Please design the lower support for a motorcycle shock's coil spring. It has to go in and come out with the damper rod still screwed into its housing, so that a workshop can change springs.

Take the housing's shoulder as datum. The shoulder is 28 mm across; above it a 22 mm spigot rises 12.5 mm, and from there up there is only the 16 mm rod. The spring, 56 mm bore and 12 mm wire, has a flat end that must stand 5.5 mm above the datum, centred. A foam stop of 40 mm diameter rests on the spigot's end and on your part, level with it.

At full travel the spring pushes with 8.4 kN and the foam with about 3.5 kN. The surroundings are wet and gritty. Make 10,000 a year.

To pass the rod, the seat needs an open side. A 17 mm slot slips over the 16 mm rod; the seat then drops over the 22 mm spigot, which can't leave through the slot. The spring holds it down.

The slot makes it an open ring, which bends more than a closed one, so I use 7075-T6 aluminium, turned, milled and anodised. The hub is the full 12.5 mm high and level with the spigot, giving the foam a flat bed. Its 55 mm outside also centres the spring, with a 1 mm chamfer to lead the coil on.

The spring rests on a 72 mm flange, 3 mm thick at its rim and backed by a cone that runs down to 51 mm. On the shoulder, with the slot taken off, about 140 mm² is left to bear: 85 MPa even if it takes the whole 12 kN.

CAD program (OpenSCAD, mm):

```openscad
// Spring seat.

$fn = 96;

BREAK = 0.3;
LEAD = 0.5;
PLAY = 0.1;  // on the diameter of a spigot
NECK_TO = 44;
SPIGOT_D = 22;
HOUSING_L = 56.5;
SPRING_BORE = 56;
CENTRING_D = SPRING_BORE - 1;  // room for the coiling tolerance and the powder coat
SEAT_D = 72;
SEAT_STEP_D = 60;
SEAT_BASE_D = 51;
SEAT_RIM = 2.5;
SEAT_FACE = 5.5;
SEAT_H = HOUSING_L - NECK_TO;
SEAT_SLOT = 17;

eps = 0.01;

// A half section revolved about z, from its corners [diameter, height].
module revolved(corners) {
    rotate_extrude()
        polygon([for (c = corners) [c[0] / 2, c[1]]]);
}

module seat() {
    bore = SPIGOT_D + PLAY;

    difference() {
        revolved([
            [bore + 2 * BREAK, 0],
            [SEAT_BASE_D, 0],
            [SEAT_STEP_D, SEAT_RIM],
            [SEAT_D, SEAT_RIM],
            [SEAT_D, SEAT_FACE - BREAK],
            [SEAT_D - 2 * BREAK, SEAT_FACE],
            [CENTRING_D, SEAT_FACE],
            [CENTRING_D, SEAT_H - 2 * LEAD],
            [CENTRING_D - 4 * LEAD, SEAT_H],
            [bore, SEAT_H],
            [bore, BREAK]
        ]);
        translate([0, -SEAT_SLOT / 2, -eps])
            cube([SEAT_D, SEAT_SLOT, SEAT_H + 2 * eps]);
    }
}

seat();
```
